- Turns a robot's head: it sits on the neck's hollow spindle and is driven by a servo's pinion.
- Datum: the spindle's lower end and its axis, which is upright.
- Pinion: module 0.8, 26 teeth, 20 degree pressure angle, from 0 to 6 mm up. The axes are 31.3 mm apart; the ratio must be 2:1.
- Spindle: 24.98 mm diameter, with a flat 12 mm from the axis, centred 12 mm up and facing the back. A 5 mm key hole in the neck lies opposite.
- Ball bearing 6805: its underside is 19 mm up. The inner ring is 28.8 mm across and turns with the spindle; the outer ring stands still. The part supports the inner ring.
- Torque: 1 N m, peak 2.8 N m.
- Fitting: from below, through an opening 45.6 mm across.
- 12 a year.

2:1 on a 26-tooth pinion means 52 teeth and a pitch circle of 41.6 mm. The peak force on a tooth is 2.8 N m / 20.8 mm = 135 N. Over a 6 mm face that bends the root with about 70 MPa, which 6061-T6 carries easily. The blank is turned and the teeth are hobbed, 0.1 mm thin for backlash.

Above the teeth the hub is 37 mm across, which gives a set screw 6 mm of M4 thread over the bore. The screw sits 12 mm up, opposite the key hole, and presses on the spindle's flat.

The hub would rub on the bearing's outer ring, so it stops 1.5 mm short. A nose of 28.5 mm carries on to 19 mm and touches the inner ring only. The bore is 25.02 mm, an easy slide on the spindle.

The part in FreeCAD (millimetres):

```python
"""Neck gear."""

import math
import FreeCAD as App
import Part
from FreeCAD import Vector

BEARING, BEARING_Z = (25, 37, 7), (1083, 1099)  # 6805
SPINDLE_Z = 1064
SPINDLE_SHOULDER = 28.5
MODULE = 0.8
GEAR_TEETH = 52
GEAR_W = 6
GEAR_HUB = 37
GEAR_GRUB = 12
BACKLASH = 0.1
GEAR_BORE = BEARING[0] + 0.02
GEAR_NOSE = 1.5


def sin(degrees):
    return math.sin(math.radians(degrees))


def cos(degrees):
    return math.cos(math.radians(degrees))


def rod(d, z0, z1):
    return Part.makeCylinder(d / 2, z1 - z0, Vector(0, 0, z0))


def spread(start, end, steps):
    return [start + (end - start) * k / steps for k in range(steps + 1)]


def curve(points):
    if len(points) == 2:
        return Part.LineSegment(*points).toShape()
    spline = Part.BSplineCurve()
    spline.interpolate(Points=points, Parameters=[float(k) for k in range(len(points))])
    return spline.toShape()


GEAR_L = BEARING_Z[0] - SPINDLE_Z


def gear_face(teeth):
    """Involute teeth of 20 degrees, the first on +x."""
    pitch = MODULE * teeth / 2
    base, root, tip = pitch * cos(20), pitch - 1.25 * MODULE, pitch + MODULE
    roll = lambda r: math.tan(math.acos(min(base / r, 1))) - math.acos(min(base / r, 1))
    half = lambda r: math.degrees((math.pi * MODULE / 2 - BACKLASH) / (2 * pitch) + roll(pitch) - roll(r))
    spot = lambda r, a: Vector(r * cos(a), r * sin(a), 0)
    edges = []
    for a in spread(0, 360, teeth)[:-1]:
        up, down = ([spot(r, a + s * half(r)) for r in spread(root, tip, 4)] for s in (-1, 1))
        edges += [curve(up), curve([up[-1], down[-1]]), curve(down[::-1]), curve([down[0], spot(root, a + 360 / teeth - half(root))])]
    return Part.Face(Part.Wire(edges))


gear = gear_face(GEAR_TEETH).extrude(Vector(0, 0, GEAR_W))
gear = gear.fuse(rod(GEAR_HUB, GEAR_W, GEAR_L - GEAR_NOSE))
gear = gear.fuse(rod(SPINDLE_SHOULDER, GEAR_W, GEAR_L))  # bears on the inner ring only
gear = gear.cut(rod(GEAR_BORE, 0, GEAR_L)).removeSplitter()
mouth = [
    e
    for e in gear.Edges
    if isinstance(e.Curve, Part.Circle)
    and abs(e.Curve.Center.z - GEAR_L) < 1e-4
    and abs(e.Curve.Radius - GEAR_BORE / 2) < 1e-4
]
gear = gear.Solids[0].makeChamfer(0.5, mouth)
gear = gear.cut(Part.makeCylinder(4 / 2, GEAR_HUB, Vector(0, 0, GEAR_GRUB), Vector(0, 1, 0)))

result = gear
Part.show(result)
```
